Design a clamp body that holds a solar module's frame down on a slotted rail while ice balls hit the glass. Frames are anything up to 50 mm high. An M6 stud stands in the rail's slot beside the frame, and a nut on it pulls the clamp down. A second M6 stud, standing on the floor of the same slot further from the frame, props the far end and must set its height. A rubber pad 14 x 20 mm and 3 mm thick goes between clamp and frame.

Each clamp presses with up to 300 N, a little over a quarter of the heaviest 100 kg load. Neighbouring slots are 30 mm apart, and two clamps must fit side by side. They get wet. We need 80 a year, and users adjust them with a spanner and a hex key.

A plain strap does this: toe on the frame, nut in the middle, adjustable heel. It is sawn from 20 x 10 mm 6061 flat bar, drilled, tapped, tumbled and anodised, with no milling.

The strap is 64 mm long. The clamping hole is 6.6 mm, 26 mm from the toe's end, which leaves room for the 14 mm pad clear of the stud. The heel has an M6 thread right through, 28 mm behind that hole, so its stud screws up or down to match any frame.

With 300 N at the pad's middle, 19 mm from the stud, the moment at the hole is 5,700 N mm. The section left there is 13.4 x 10 mm, so the stress is 5,700 / 223 = 26 MPa, far below the alloy's yield. The stud pulls 300 x 47 / 28 = 500 N, easy for M6.

At 20 mm wide, two straps in slots 30 mm apart keep 10 mm between them.

CAD program (FreeCAD, mm):

```python
"""Module clamp."""

import FreeCAD as App
import Part
from FreeCAD import Vector

CLEARANCE = {3: 3.4, 4: 4.5, 5: 5.5, 6: 6.6, 8: 9}
CLAMP_TOE = 26
CLAMP_HEEL = 28
CLAMP_END = 10
CLAMP_W = 20
CLAMP_T = 10


def drill(shape, at, d, depth):
    return shape.cut(Part.makeCylinder(d / 2, depth, at, Vector(0, 0, -1)))


clamp = Part.makeBox(CLAMP_TOE + CLAMP_HEEL + CLAMP_END, CLAMP_W, CLAMP_T, Vector(-CLAMP_TOE, -CLAMP_W / 2, 0))
clamp = drill(clamp, Vector(0, 0, CLAMP_T), CLEARANCE[6], CLAMP_T)
clamp = drill(clamp, Vector(CLAMP_HEEL, 0, CLAMP_T), 6, CLAMP_T)

result = clamp
Part.show(result)
```
